Two 2 mm plates, 30 mm apart, form a drone's hub, and this part closes the rim between two 32 mm wide arm blocks that point outward at 30° and 90° from the hub's centre. The plates' edge has its corners at (203, 160), (102, 160) and (30, 256) mm, rounded to 8, 20 and 8 mm, with 3.4 mm screw holes in both plates at (202.4, 151.5), (101, 156) and (24, 250), while 7 mm screw heads stand inside at (144, 153) and (178, 153). Each arm's collar, 40 mm across, bears on its block's outer end, which is level with the plates' edge. Metal posts carry the plates, so it only keeps out wash and spray; four mirrored corners on each of 100 aircraft make 400 a year.

The wall follows a bent outline and needs screw bosses, but it carries almost nothing. Printing it in PA12 powder gives both in one piece without a mould.

It is a plain upright profile, 29.6 mm high and 2.5 mm thick, flush with the plates' edge except at its two ends. Because top and bottom are alike, it can be turned over, and one shape serves all four corners. The thickness leaves 1 mm to the screw heads inside.

Three bosses, 9 mm across and merged into the wall 0.5 to 1.9 mm behind its outer face, have 2.3 mm holes right through. Tapping screws of 2.9 mm enter them from both plates, so no inserts are needed. Both ends wrap round the hub's points and stop 0.3 mm short of the arm blocks, so they clear the blocks' sides.

The height needs play too. Powder printing holds about 0.3 mm, and a wall drawn as high as the gap could come out 30.3 mm high and keep the top plate off the blocks and posts. Drawn at 29.6 mm, it comes out between 29.3 and 29.9 mm. That leaves a slit of 0.1 to 0.7 mm under the top plate, less than 3% of the opening, so little spray gets in. The top plate's screws are turned only until their heads seat, so that they don't pull the plate down.

The arm's collar also covers the last 3.7 mm of each end. If the ends were flush, one that is printed 0.3 mm proud would hold the arm off its block, and the screws' play in the plates' holes can add 0.25 mm. The outer face is therefore set back by 1 mm over the last 5 mm of each end. At worst 0.45 mm of clearance remains, and the wall is still 1.5 mm thick there.

The model, in FreeCAD:

```python
"""Diagonal wall."""

import math
import FreeCAD as App
import Part
from FreeCAD import Vector

PILOT = 2.3  # for 2.9 tapping screws in PA12
HUB_GAP = 30
HUB_TIP = 256  # centre to the end of a point
HUB_WAIST = (204, 64)  # corner of the straight flanks
HUB_VALLEY = (102, 160)
TIP_HALF = {"end": 30, "flank": 35, "valley": 37}  # half widths of the points
TIP_R, VALLEY_R = 8, 20
WALL_T, WALL_BOSS_D = 2.5, 9
WALL_H = HUB_GAP - 0.4  # a tall print still lets the plates seat
END_SETBACK, END_L = 1, 5  # it keeps the ends off the arms' collars
ROOT_W = 32

Z = Vector(0, 0, 1)


def turned(point, angle):
    """A point of the plan, turned about the centre."""
    v = App.Rotation(Z, angle).multVec(Vector(point[0], point[1], 0))
    return v.x, v.y


def on_point(bearing, x, y):
    return turned((HUB_TIP + x, y), bearing)


DIAGONAL_WALL_SCREWS = [on_point(30, -5, 30), (HUB_VALLEY[0] - 1, HUB_VALLEY[1] - 4), on_point(90, -6, -24)]


def hub_outline():
    tips = [on_point(30, 0, -TIP_HALF["flank"]), on_point(30, 0, TIP_HALF["valley"])]
    quarter = [HUB_WAIST, *tips, HUB_VALLEY, (TIP_HALF["end"], HUB_TIP)]
    half = quarter + [(-x, y) for x, y in quarter[::-1]]
    corners = [Vector(x, y, 0) for x, y in half + [(-x, -y) for x, y in half]]
    arcs = []
    for i, corner in enumerate(corners):
        radius = TIP_R if corner.Length > HUB_TIP else VALLEY_R
        u = (corners[i - 1] - corner).normalize()
        v = (corners[(i + 1) % len(corners)] - corner).normalize()
        angle = u.getAngle(v) / 2
        setback = radius / math.tan(angle)
        middle = corner + (u + v).normalize() * (radius / math.sin(angle) - radius)
        arcs.append((corner + u * setback, middle, corner + v * setback))
    edges = []
    for i, (start, middle, end) in enumerate(arcs):
        edges.append(Part.LineSegment(arcs[i - 1][2], start).toShape())
        edges.append(Part.Arc(start, middle, end).toShape())
    return Part.Face(Part.Wire(edges))


screws = [Vector(x, y, 0) for x, y in DIAGONAL_WALL_SCREWS]
first = 30
last = 90
up = Vector(0, 0, WALL_H)

outline = hub_outline()
wall = outline.extrude(up).cut(outline.makeOffset2D(-WALL_T).extrude(up))

gap = ROOT_W / 2 + 0.3
apex = turned((gap / math.sin(math.radians(30)), 0), (first + last) / 2)
sector = [apex, turned((2 * HUB_TIP, gap), first), turned((2 * HUB_TIP, -gap), last), apex]
wall = wall.common(Part.Face(Part.makePolygon([Vector(x, y, 0) for x, y in sector])).extrude(up))

# the bosses' seams face outwards, inside the wall
bosses = [Part.makeCylinder(WALL_BOSS_D / 2, WALL_H, p).rotated(p, Z, (first + last) / 2) for p in screws]
wall = wall.fuse(bosses).removeSplitter()

for b in (first, last):  # sets the ends' outer face back
    corner = Vector(HUB_TIP - END_SETBACK, -(gap + END_L), 0)
    end = Part.makeBox(2 * END_SETBACK, 2 * (gap + END_L), WALL_H, corner)
    wall = wall.cut(end.rotated(Vector(0, 0, 0), Z, b))

wall = wall.cut([Part.makeCylinder(PILOT / 2, WALL_H, p) for p in screws])

result = wall.removeSplitter().translated(Vector(0, 0, -WALL_H / 2))
Part.show(result)
```
